Body of a 1.1 kW servo motor, cooled without a fan in 40 °C halls. Datums: front face and motor axis.

- Length 147.5 mm, within 120 mm square.
- Stator stack: 90.16 mm diameter, from 34 to 114 mm; 8 N m, still gripped at 130 °C.
- End shields: 90 mm spigots, 6 mm long, with O-rings.
- Four M5 tie rods, full length, at ±35.5 mm both ways.
- Two M5 cap screws, 53 mm below the axis and ±19.2 mm across, driven from behind along the body; their heads lie beside its first 5 mm.
- Terminal box on top, on a flat 53 mm above the axis, centred at 110 mm. Forward and across from there: M3 at ±25.3, ±26; M4 at 18, ±14.5 and −21.5, ±14.5; 13 mm lead hole at −14, 0; M4 set screw into the stack at 22, 0. The M4 at −21.5, −14.5, on the right looking forward, takes the protective earth of the 400 V motor, through an 8 mm post that stands on the body's bare metal.

3,000 a year.

Fins, rod ports and the box's flat all run lengthwise, so one extrusion in 6063-T6 makes them, and the alloy conducts heat well. It is sawn, bored, turned down to 108 mm diameter over its rear 4.5 mm, drilled, tapped and painted. The bore, both end faces, the threads and the earth post's seat are masked, since paint under the post would break the protective earth, and paint on the end faces could cut the end shields off from it.

The tube is 3.5 mm thick over the stack. Thirteen fins, 1.8 mm thick at 6.3 mm pitch, stand on each side, with more at the top corners and below. The lower fins leave an 11 mm gap at ±19.2 mm, where the 8.5 mm screw heads and their key pass.

The bore is 90 mm, so the body is heated to 200 °C and shrunk on with 0.16 mm. Aluminium outgrows steel by about 0.11 mm at 130 °C, which leaves some 0.05 mm of grip. The bore narrows to 88.8 mm behind the stack as a stop, then opens again for the rear spigot.

The rod ports stay as extruded, so they are 5.8 mm. The four blind M4 holes are drilled only 8.2 mm deep, to stay clear of the stator's seat.

The model, in CadQuery:

```python
"""Finned body.

The front face lies on z = 0 and the body runs toward -z along the motor axis, with y up.
MOTOR_FACE, BODY_FRONT, STACK_FRONT and BOX_X count from the gearbox's output axis, 62 ahead of the front face.
"""

import math
import cadquery as cq

MOTOR_FACE = -55  # x of the joint between gearbox and motor
PITCH = {3: 0.5, 4: 0.7, 5: 0.8, 6: 1, 8: 1.25}
PLATE_T = 7
SPIGOT_L = 6
BODY_FRONT, BODY_L = MOTOR_FACE - PLATE_T, 147.5
BODY_HALF, TUBE_R, CORE_HALF = 55, 48.5, 42.5
FIN_T, FIN_PITCH, SIDE_FINS = 1.8, 6.3, 13
CORNER_FINS = ((32, 56), (39, 50), (46, 45))  # across and high
BOTTOM_FINS = (0, 6.4, 12.8, 25.6)  # to each side; the lower motor screws lie in the wide gaps
BODY_PAD, STEP_R, STEP_L = 53, 54, 4.5
TIE_AT = 35.5
TIE_PORT_D = 5.8  # ISO 273 coarse, since the ports are left as extruded
STATOR_D = 90
STACK_FRONT = -96
LAMINATIONS = 160
LAMINATION_T = 0.5
STACK_L = LAMINATIONS * LAMINATION_T
STATOR_SCREW = (22, 0)
BOX_X = -172
LID_SCREW = (25.3, 26)
BASE_SCREWS = [(18, -14.5), (18, 14.5), (-21.5, 14.5)]
EARTH_SCREW = (-21.5, -14.5)
LEAD_HOLE = (-14, 0)
LEAD_PORT_D = 13


def corners(x, y):
    return [(x, y), (-x, y), (-x, -y), (x, -y)]


def slope(degrees):
    return math.tan(math.radians(degrees))


def turned(points):
    """A solid turned about Z from its half section of (r, z)."""
    return cq.Workplane("XZ").polyline(points).close().revolve(360, (0, 0), (0, 1))


def drill_depth(d, thread):
    """A blind tapped hole is drilled three pitches deeper than its thread."""
    return thread + 3 * PITCH[d]


def tapped(d, thread, drilled=None):
    """A blind tapped hole down from z = 0, with the tap drill's run-on and point."""
    core, deep = (d - PITCH[d]) / 2, drilled or drill_depth(d, thread)
    points = [(0, 0), (d / 2, 0), (d / 2, thread), (core, thread), (core, deep), (0, deep + core * slope(20))]
    return turned([(r, -down) for r, down in points]).val()


EXTRUDED_BORE = STATOR_D - 1.2


def extruded_body():
    """The extruded profile: a tube with four corner ports, fins on three sides and a flat pad on top."""
    core = cq.Workplane("XY").rect(2 * CORE_HALF, 2 * CORE_HALF).extrude(-BODY_L).edges("|Z").fillet(CORE_HALF - TIE_AT)
    pad = cq.Workplane("XY").center(0, BODY_PAD / 2).rect(2 * CORNER_FINS[0][0], BODY_PAD).extrude(-BODY_L)
    side_fins = cq.Workplane("XY").rarray(1, FIN_PITCH, 1, SIDE_FINS).slot2D(2 * BODY_HALF, FIN_T).extrude(-BODY_L)
    section = cq.Workplane("XY").circle(TUBE_R).extrude(-BODY_L).union(core).union(pad).union(side_fins)
    foot = FIN_PITCH * (SIDE_FINS - 1) / 2
    for across, high in CORNER_FINS:
        section = section.union(
            cq.Workplane("XY")
            .pushPoints(corners(across, (high + foot - FIN_T / 4) / 2))
            .slot2D(high - foot + FIN_T / 4, FIN_T, 90)
            .extrude(-BODY_L)
        )
    bottom_fins = (
        cq.Workplane("XY")
        .pushPoints([(across, -CORNER_FINS[0][1] / 2) for across in sorted({side * fin for fin in BOTTOM_FINS for side in (-1, 1)})])
        .slot2D(CORNER_FINS[0][1], FIN_T, 90)
        .extrude(-BODY_L)
    )
    ports = cq.Workplane("XY").pushPoints(corners(TIE_AT, TIE_AT)).circle(TIE_PORT_D / 2).extrude(-BODY_L)
    return section.union(bottom_fins).cut(ports)


STACK_STOP = STACK_FRONT - STACK_L - BODY_FRONT  # the shoulder in the body's bore
BOX_ON_BODY = cq.Plane(origin=(0, BODY_PAD, BOX_X - BODY_FRONT), xDir=(0, 0, 1), normal=(0, 1, 0))
LID_THREAD, BASE_THREAD = 9, 7.1
BASE_DRILLED = 8.2  # for a bottoming tap, so that the drill's point stays 1 clear of the stator's seat

r, register = STATOR_D / 2, SPIGOT_L + 1 - BODY_L
bore = turned([
    (0, 0),
    (r + 0.8, 0),
    (r, -0.8),
    (r, STACK_STOP),
    (EXTRUDED_BORE / 2, STACK_STOP),
    (EXTRUDED_BORE / 2, register),
    (r, register),
    (r, 0.8 - BODY_L),
    (r + 0.8, -BODY_L),
    (0, -BODY_L),
])
step = cq.Workplane("XY", origin=(0, 0, -BODY_L)).circle(80).circle(STEP_R).extrude(STEP_L)

lid_hole = tapped(3, LID_THREAD)
base_hole = tapped(4, BASE_THREAD, drilled=BASE_DRILLED)
box = cq.Workplane(BOX_ON_BODY)
lid_holes = box.pushPoints(corners(*LID_SCREW)).eachpoint(lambda loc: lid_hole.moved(loc), True)
base_holes = box.pushPoints([*BASE_SCREWS, EARTH_SCREW]).eachpoint(lambda loc: base_hole.moved(loc), True)
lead_hole = cq.Workplane(BOX_ON_BODY).pushPoints([LEAD_HOLE]).circle(LEAD_PORT_D / 2).extrude(-12)
stator_hole = cq.Workplane(BOX_ON_BODY).pushPoints([STATOR_SCREW]).circle(2).extrude(-12)

result = (
    extruded_body()
    .cut(bore)
    .cut(step)
    .cut(lid_holes)
    .cut(base_holes)
    .cut(lead_hole)
    .cut(stator_hole)
)
```
